Housing between a robot's roll reducer and its wrist. Datum: the reducer's output face, with distances toward the wrist positive.

- Reducer output: 84 mm pilot, 4 mm proud of the fixed body; six M6 threads on a 66 mm circle and a 6 mm hole on the same circle, for a pin that is set in the forearm. Two cables come through its centre.
- The reducer's fixed body, 102 mm across from −4 mm and 130 mm from −21 mm, lies behind the output and must be covered back to the elbow's face at −56 mm, which does not turn.
- Wrist: bolts on at +196 mm. Its flange is 104 x 124 mm with 8 mm bevels at the corners, and has four M5 screws at (±43, ±14). Its spigot is 74 x 107 mm, with 21 mm round lobes at (32, 43) and (−32, −43).
- The wrist's two motors reach back to +52 mm within the spigot's outline; a loose cable coil lies behind them.
- Loads: 50 N m bending, 98 N m torsion. Stiffness matters.
- Smooth outside, for wiping. 25 a year.

This is a closed, tapering shell with a floor inside, wanted 25 times a year. Sand casting in A356 with cores makes it in one piece; milling it from solid would leave a deep room behind a smaller opening.

The outside runs from a 172 mm circle to the wrist's 104 x 124 mm rectangle as a cone with four flats. The wall is 6 mm. Even at the small end 50 N m gives under 1 MPa, so pouring and stiffness set it, not strength.

The floor bolts to the reducer, with 14 mm of metal under the screw heads and a 40 mm hole for the cables. Its 84 mm recess centres the forearm, and the pin's hole clocks it. Behind the floor the shell continues as a skirt over the reducer and stops 1.5 mm short of the elbow.

At the wrist a 14 mm flange carries the M5 threads. Its opening is milled to the spigot's shape with 0.1 mm of play, so the motors pass through on assembly. The cone alone would leave the forearm's four corners up to 2.9 mm outside the wrist's bevels, as ledges that catch the wiping cloth. So the corners are bevelled flush with the wrist at the end face, and the bevels run out over the flange's 14 mm, clear of the 6 mm wall behind it.

The model, in build123d:

```python
"""Forearm. z = 0 is the elbow's axis, 144 mm behind the reducer's output face; z runs toward the wrist."""

import math
from types import SimpleNamespace as Sizes
from build123d import *

SHOULDER_Z = 420
UPPER_ARM = 450
FLANGE_Z = 85
ARM_Y = -168  # output faces of the shoulder and elbow reducers, beside the waist axis
WAIST_Z, ROLL_Z = 256, 144  # output faces of the waist and roll reducers
MARK_D, MARK_DEPTH = 3, 1  # a dimple on each side of every joint; a pair lines up at the joint's zero
CLEAR = {2.5: 2.9, 3: 3.4, 4: 4.5, 5: 5.5, 6: 6.6, 8: 9, 10: 11, 12: 13.5}
DRILL_POINT = 140
SMALL = Sizes(name="Small", od=130, body=102, chamber=106, flange=(-26, -34), back=-37, floor=-50, seat=-60, bolt=(5, 45), bolt_r=60, bolt_count=8,
              out=84, out_t=20, out_bolt=(6, 25), out_r=33, out_count=6, module=1, teeth=(24, 48), gear=(-38, -46), hub=28, gear_bolt=(3, 10), gear_r=18,
              tube=(22, 19), stops=(), ratio=30, rated=60, grams=(1100, 700, 400),
              motor=Sizes(od=46, stator=36, rotor=20, stack=52, front=12, pilot=28, bolt=(3, 16), bolt_r=17, end=8, bearings=("6000", "688"), seal=(10, 22, 6),
                          brake=(35, 16), brake_r=14.5, screw=2.5, watts=200, torque=0.64, grams=(260, 60, 100), lead=7))
LINK_FACE = -3
PAD_T = 14
SPOT_FACE = 14
DOWEL_D = 6
STOP_PIN_L = 50
STOP_PIN_TIP = -22
BASE_R = 118
SHOULDER_COLLAR_R = 118
ELBOW_Z = (-93, 88)
ELBOW_COLLAR_R = 92
FOREARM_Z, FOREARM_R, FOREARM_ROOT, FOREARM_END, FOREARM_WALL, FOREARM_FLANGE = (89.5, 340), (86, 78), (178, 176), (104, 124), 6, 14
FOREARM_HOLE, FOREARM_SEAT_D, FOREARM_RELIEF = 40, 110, 2
FOREARM_BEVEL, FOREARM_BEVEL_LEAN = 8, 0.36  # the wrist's bevel, on the end face's corners; it leans so that it runs out within the flange
CHEEK_R = 48
CHEEK_Y = (26.5, 57)
FORK_BOLTS = [(x, y) for x in (-43, 43) for y in (-14, 14)]
WORM_MODULE = 1
WORM_D = 12
WHEEL_TEETH = 52
WHEEL_Y = (38.5, 47.5)
WORM_AT = ((WORM_D + WORM_MODULE * WHEEL_TEETH) / 2, sum(WHEEL_Y) / 2)
PLATE_SPIGOT, PLATE_LOBE, PLATE_CORNER = (74, 107, 3), 10.5, 10
NOSE_D = 50
NOSE_END = 74
FLANGE_D = 50
FLANGE_T = 10
ADD, CUT, KEEP = Mode.ADD, Mode.SUBTRACT, Mode.INTERSECT
CENTRE = [(0, 0)]


def polar(radius, angle):
    return (radius * math.cos(math.radians(angle)), radius * math.sin(math.radians(angle)))


def ring_of(radius, count, start=0):
    return [polar(radius, start + k * 360 / count) for k in range(count)]


def polygon(points):
    return Face(Wire.make_polygon(points))


def corner_arcs(corners, inset=0):
    """The arcs that round a counter-clockwise polygon: start, middle, end, radius, angle (+ is convex)."""
    arcs = []
    for before, (x, y, r), after in zip(corners[-1:] + corners, corners, corners[1:] + corners[:1]):
        a, b = math.atan2(y - before[1], x - before[0]), math.atan2(after[1] - y, after[0] - x)
        swing = (b - a + math.pi) % math.tau - math.pi
        side = math.copysign(1, swing)
        inward = lambda t: Vector(-math.sin(t), math.cos(t)) * side
        centre = Vector(x, y) + inward(a + swing / 2) * (r / math.cos(swing / 2))
        radius = r - side * inset
        arcs.append((*(centre - inward(a + swing * f) * radius for f in (0, 0.5, 1)), radius, math.degrees(swing)))
    return arcs


def rounded(corners, inset=0):
    arcs, edges = corner_arcs(corners, inset), []
    for arc, following in zip(arcs, arcs[1:] + arcs[:1]):
        edges += [Edge.make_three_point_arc(*arc[:3]), Edge.make_line(arc[2], following[0])]
    return Face(Wire(edges))


def oblong(width, height, radius, at=(0, 0)):
    return rounded([(at[0] + i * width / 2, at[1] + j * height / 2, radius) for i, j in ((-1, -1), (1, -1), (1, 1), (-1, 1))])


def belt(a, ra, b, rb):
    """The outline round two circles."""
    way, spread = math.degrees(math.atan2(b[1] - a[1], b[0] - a[0])), math.degrees(math.acos((ra - rb) / math.dist(a, b)))
    first = [Vector(a) + polar(ra, way + t) for t in (spread, 180, -spread)]
    second = [Vector(b) + polar(rb, way + t) for t in (-spread, 0, spread)]
    return Face(Wire([Edge.make_three_point_arc(*first), Edge.make_line(first[2], second[0]), Edge.make_three_point_arc(*second), Edge.make_line(second[2], first[0])]))


def half_section(profile):
    """Corners (diameter, z) or (diameter, z, chamfer) of a turned piece, as points (radius, z)."""
    points, section = [Vector(p[0] / 2, p[1]) for p in profile], []
    for k, (corner, here) in enumerate(zip(profile, points)):
        ends = [here + (points[j % len(points)] - here).normalized() * corner[2] for j in (k - 1, k + 1)] if len(corner) > 2 else [here]
        section += [(p.X, p.Y) for p in ends]
    return section


def turn(profile, at=Plane.XY, mode=ADD):
    revolve(at * polygon([(r, 0, z) for r, z in half_section(profile)]), Axis(at.origin, at.z_dir), mode=mode)


def prism(sketch, z0, z1, at=Plane.XY, mode=ADD, taper=0):
    """The sketch from z0 to z1; with a taper it narrows on the way."""
    face = sketch if (sketch.normal_at().Z > 0) == (z1 > z0) else -sketch
    extrude(at.offset(z0) * face, abs(z1 - z0), taper=taper, mode=mode)


def rod(d, z0, z1, at=Plane.XY, spots=CENTRE, mode=ADD):
    with Locations(at.offset((z0 + z1) / 2)), Locations(*spots):
        Cylinder(d / 2, abs(z1 - z0), mode=mode)


def bore(d, z0, z1, at=Plane.XY, spots=CENTRE):
    rod(d, z0, z1, at, spots, CUT)


def holes(profile, at, spots):
    with Locations(at), Locations(*spots):
        add(Solid.revolve(polygon([(r, 0, z) for r, z in half_section(profile)]), 360, Axis.Z), mode=CUT)


def drill_tip(d):
    return d / 2 / math.tan(math.radians(DRILL_POINT / 2))


def drilled(d, depth, at, spots=CENTRE):
    holes([(0, 0), (d, 0), (d, -depth), (0, -depth - drill_tip(d))], at, spots)


def zero_marks(name):
    for at in ZERO_MARKS[name]:
        drilled(MARK_D, MARK_DEPTH + 0.5, at.offset(0.5))


STOP_BOSS = STOP_PIN_TIP + STOP_PIN_L


def output_bolts(s):
    return ring_of(s.out_r, s.out_count, 180 / s.out_count)


def output_seat(s, at):
    """The recess, bolt holes, and holes for the diamond pin and the stop pin of a link on a reducer's output."""
    turn([(0, 0), (s.out, 0), (s.out, LINK_FACE + 0.5), (s.out + 1, LINK_FACE), (0, LINK_FACE)], at, CUT)
    clear = CLEAR[s.out_bolt[0]]
    holes([(0, 0), (clear, 0), (clear, PAD_T), (SPOT_FACE, PAD_T), (SPOT_FACE, PAD_T + 3), (0, PAD_T + 3)], at, output_bolts(s))
    bore(DOWEL_D, 0, PAD_T + 3, at, [(s.out_r, 0)])
    if s.stops:
        bore(s.pin, LINK_FACE, STOP_BOSS + 3, at, [(-s.stop_r, 0)])


ROLL = Plane.XY.offset(ROLL_Z)
ZERO_MARKS = {name: [Plane(at, z_dir=out) for at, out in marks] for name, marks in {
    "Base": [((0, BASE_R, WAIST_Z - 12), (0, 1, 0))],
    "Shoulder": [((0, BASE_R, WAIST_Z + 5), (0, 1, 0)), ((0, ARM_Y + 12, SHOULDER_Z + SHOULDER_COLLAR_R), (0, 0, 1))],
    "Upper arm": [((0, ARM_Y - LINK_FACE, z), (0, 1, 0)) for z in (SHOULDER_COLLAR_R + 6, UPPER_ARM - ELBOW_COLLAR_R - 6)],
    "Elbow": [((0, ARM_Y + 12, 0.5 - ELBOW_COLLAR_R), (0, 0, -1)), ((0, -FOREARM_R[0] - 5, ELBOW_Z[1]), (0, 0, 1))],
    "Forearm": [((0, -FOREARM_R[0], FOREARM_Z[0] + 6), (0, -1, 0))],
    "Wrist fork": [((0, CHEEK_Y[0] + 5, CHEEK_R), (0, 0, 1))],
    "Nose": [((0, NOSE_D / 2, z), (0, 1, 0)) for z in (CHEEK_R + 5, NOSE_END - 8)],
    "Tool flange": [((0, FLANGE_D / 2, FLANGE_Z - FLANGE_T / 2), (0, 1, 0))]}.items()}


def plate_outline(play=0):
    """The spigot of the wrist's motor plate."""
    outline = oblong(PLATE_SPIGOT[0] + play, PLATE_SPIGOT[1] + play, PLATE_CORNER + play / 2)
    for side in (-1, 1):
        outline += belt((side * WORM_AT[0], side * WORM_AT[1]), PLATE_LOBE + play / 2, (side * 20, side * (WORM_AT[1] - 14)), PLATE_LOBE + play / 2)
        outline += belt((side * WORM_AT[0], side * WORM_AT[1]), PLATE_LOBE + play / 2, (0, side * WORM_AT[1]), PLATE_LOBE + play / 2)
    outline = outline.face()
    hollows = [v for v in outline.vertices() if 20 < abs(v.Y) < PLATE_SPIGOT[1] / 2 - PLATE_CORNER - 1 and v.X * v.Y > 0 and abs(abs(v.X) - (PLATE_SPIGOT[0] + play) / 2) < 0.001]
    return outline.fillet_2d(7 - play / 2, hollows)


def forearm_skin(wall, z0, z1):
    """A cone with four flats."""
    along = lambda ends, z: ends[0] + (ends[1] - ends[0]) * (z - FOREARM_Z[0]) / (FOREARM_Z[1] - FOREARM_Z[0])
    turn([(0, z0), *((2 * (along(FOREARM_R, z) - wall), z) for z in (z0, z1)), (0, z1)])
    flats = lambda z: [along(ends, z) / 2 - wall for ends in zip(FOREARM_ROOT, FOREARM_END)]
    loft([polygon([(i * flats(z)[0], j * flats(z)[1], z) for i, j in ((-1, -1), (1, -1), (1, 1), (-1, 1))]) for z in (z0, z1)], ruled=True, mode=KEEP)


def forearm_body(stock=0):
    """Its corners are bevelled flush with the wrist."""
    half_x, half_y = (width / 2 for width in FOREARM_END)
    with BuildPart() as body:
        forearm_skin(0, FOREARM_Z[0] - stock, FOREARM_Z[1] + stock)
        for i, j in ((-1, -1), (1, -1), (1, 1), (-1, 1)):
            split(bisect_by=Plane((i * half_x, j * (half_y - FOREARM_BEVEL), FOREARM_Z[1]), z_dir=(i, j, FOREARM_BEVEL_LEAN)), keep=Keep.BOTTOM)
    return body.part


def forearm_room(stock=0):
    flange = FOREARM_Z[1] - FOREARM_FLANGE
    with BuildPart() as room:
        forearm_skin(FOREARM_WALL, FOREARM_Z[0] - stock, flange)
        bore(200, ROLL_Z + LINK_FACE - FOREARM_RELIEF, ROLL_Z + PAD_T + 2)
        rod(FOREARM_HOLE, ROLL_Z - 10, flange)
        prism(oblong(PLATE_SPIGOT[0] - 4, PLATE_SPIGOT[1] - 4, PLATE_CORNER), flange, FOREARM_Z[1] + stock)
    return room.part


with BuildPart() as forearm:
    add(forearm_body())
    add(forearm_room(), mode=CUT)
    bore(FOREARM_SEAT_D, LINK_FACE - FOREARM_RELIEF, LINK_FACE, ROLL)
    output_seat(SMALL, ROLL)
    prism(plate_outline(0.1), FOREARM_Z[1] - FOREARM_FLANGE - 1, FOREARM_Z[1], mode=CUT)
    bore(5, FOREARM_Z[1] - FOREARM_FLANGE, FOREARM_Z[1], spots=FORK_BOLTS)
    zero_marks("Forearm")

result = forearm.part
```
